Keep hands and cables out of the winch on the back of a server lift. Datum: the back plate's rear face, on its centreline at the height of the crank's axis; left and right are seen from behind. The winch fills 88 mm to either side, from 57 mm below to 151 mm above. Its brake, 48 mm in diameter, lies 45 mm left and ends 101 mm out; a 45 mm hub goes on to the crank arm at 121 mm. The cover must come off with the crank removed but the brake untouched. It also hides an opening in the plate, 190 mm wide, from 225 to 75 mm below. Screw heads in the plate begin 134 mm from the centreline. A second cover, 62 mm deep, continues from 187 mm above. Indoors, 400 a year; injection moulds are not affordable.

A shell this large at 400 a year suits vacuum forming, with one simple mould. I form it from 4 mm ABS sheet, which thins to about 2.75 mm, and trim and drill it afterwards.

Forming asks for draft and generous radii: the sides lean 14 degrees and the outer edges are rounded to 30 mm. The hump is 104 mm deep over the brake, 17 mm short of the crank arm. It slopes away below, over the plate's opening, and drops to 62 mm above, to run on into the next cover with a 1 mm seam.

A 50 mm hole passes the 48 mm brake, so the cover lifts straight off once the crank is gone. Flanges reach 131 mm from the centreline, 3 mm short of the plate's screw heads. Each side has three 6.5 mm holes for M5 screws, loose enough for trimming errors.

The part in CadQuery (millimetres):

```python
"""Winch cover, seen from behind: x to the right of the centreline, y up from the floor, z out from the back plate's rear face. The brief's datum is at y = 885."""

from math import cos, radians, tan
import cadquery as cq

SIDES = (-1, 1)

COVER_PROFILE = [(622, 0), (640, 38, 36), (830, 104, 60), (985, 104, 60), (1040, 62, 60), (1672, 62, 40), (1700, 0)]  # height, depth
COVER_HALF, COVER_DRAFT, COVER_R, COVER_FLANGE, COVER_SEAM, COVER_SCREW_Y = 114, 14, 30, 17, 1072, 123  # flanges and screws
WINCH_COVER = dict(low=COVER_PROFILE[0][0] - 8, high=COVER_SEAM - 0.5, wall=2.75, screws=(660, 850, 1050))
CRANK_AT = (-45, 885)
BRAKE_D = 48


def outline(corners):
    """The wire through corners (y, z) or (y, z, radius), on the YZ plane."""
    points = [cq.Vector(0, c[0], c[1]) for c in corners]
    face = cq.Face.makeFromWires(cq.Wire.makePolygon(points, close=True))
    for y, z, r in [c for c in corners if len(c) > 2]:
        corner = cq.selectors.NearestToPointSelector((0, y, z))
        face = face.fillet2D(r, corner.filter(face.Vertices()))
    return face.outerWire()


def cover_body(inset):
    """Both covers as one solid hump, drawn from behind, with a skirt below z = 0; inset gives the inside."""
    (low, _), second, *_, last, (high, _) = COVER_PROFILE
    skirt = [(2 * low - second[0], -second[1]), *COVER_PROFILE[1:-1], (2 * high - last[0], -last[1])]
    half, lean = COVER_HALF - inset / cos(radians(COVER_DRAFT)), tan(radians(COVER_DRAFT))
    profile = outline([*skirt, (skirt[-1][0], -100), (skirt[0][0], -100)])
    if inset:
        profile = profile.offset2D(-inset)[0]
    bottom, top = half + 25 * lean, half - 120 * lean
    section = (
        cq.Workplane("XZ")
        .polyline([(bottom, -25), (top, 120), (-top, 120), (-bottom, -25)])
        .close()
        .extrude(-2 * high)
    )
    return (
        cq.Workplane("YZ")
        .newObject([profile])
        .toPending()
        .extrude(2 * COVER_HALF, both=True)
        .intersect(section)
        .faces("<X or >X")
        .edges()
        .filter(lambda e: e.Center().z > -24)
        .fillet(COVER_R - inset)
    )


low, high, wall, screws = WINCH_COVER.values()
middle = cq.Workplane("XY", origin=(0, (low + high) / 2, 0))
flange = middle.box(2 * (COVER_HALF + COVER_FLANGE), high - low, wall, centered=(True, True, False))
space = middle.box(4 * COVER_HALF, high - low, 200, centered=(True, True, False))

screw_holes = (
    cq.Workplane("XY", origin=(0, 0, wall))
    .pushPoints([(s * COVER_SCREW_Y, z) for z in screws for s in SIDES])
    .circle(6.5 / 2)
    .extrude(-4)
)
crank_hole = (
    cq.Workplane("XY", origin=(*CRANK_AT, COVER_PROFILE[2][1]))
    .circle((BRAKE_D + 2) / 2)
    .extrude(-8)
)

result = (
    cover_body(0)
    .union(flange)
    .intersect(space)
    .cut(cover_body(wall))
    .cut(screw_holes)
    .cut(crank_hole)
)
```
